Senses a finger tapping the top of a dashboard robot's head.

- Place: a flat area under the crown of the front case half. Datum: the crown's centre, on the seam between the case halves. The flat is a half circle of about 7.3 radius, in front of the seam.
- Above it lie 4.0 mm of plastic in two layers, with the finger on top.
- The rear case half closes against the seam during assembly and must not catch the part.
- One thin lead, 0.6 across, is soldered to the underside and goes to the touch detector.
- The part must stay close against the flat, which faces down. It carries no load beyond its own weight and the lead's pull.
- -20 to 70 °C, 50,000 a year.

The signal grows with area and shrinks with distance. The 4.0 mm of plastic is given, so the electrode fills as much of the flat as it safely can.

It is a disc of 6.6 mm radius cut off 0.8 mm short of the seam. That keeps about 0.7 mm from the curved edge of the flat and leaves the closing case half free. The area is about 58 mm², so a finger adds roughly 8.85e-12 x 3 x 58e-6 / 0.004 = 0.4 pF. Whether the detector separates that reliably from noise has to be tested.

Copper foil 0.1 mm thick, stuck on, lies flat against the plastic, without the air gaps that would weaken the signal, and is stiff enough to handle. It is die cut from strip, and tinned so that the lead solders quickly. The lead is soldered on before the foil gets its adhesive and goes into the case: copper this small and thin is hot all over within about a second, which would spoil the adhesive and soften the plastic behind it. The two sharp corners are rounded to 0.8 mm, so they do not lift or peel.

The part in build123d (millimetres):

```python
"""Touch electrode."""

from build123d import *

FOAM_R = 0.8
FOIL_R, FOIL_T, FOIL_Y = 6.6, 0.1, -0.8


def span(xs, ys, radius=0):
    """A rectangle between two x and two y."""
    wide, high = abs(xs[1] - xs[0]), abs(ys[1] - ys[0])
    with BuildSketch() as sketch:
        with Locations((sum(xs) / 2, sum(ys) / 2)):
            RectangleRounded(wide, high, radius) if radius else Rectangle(wide, high)
    return sketch.sketch


def about(middle, size):
    return middle - size / 2, middle + size / 2


with BuildPart() as foil:
    with BuildSketch() as outline:
        Circle(FOIL_R)
        add(span(about(0, 3 * FOIL_R), (FOIL_Y, FOIL_R + 1)), mode=Mode.SUBTRACT)
        fillet(outline.vertices(), FOAM_R)
    extrude(amount=FOIL_T)

result = foil.part
```
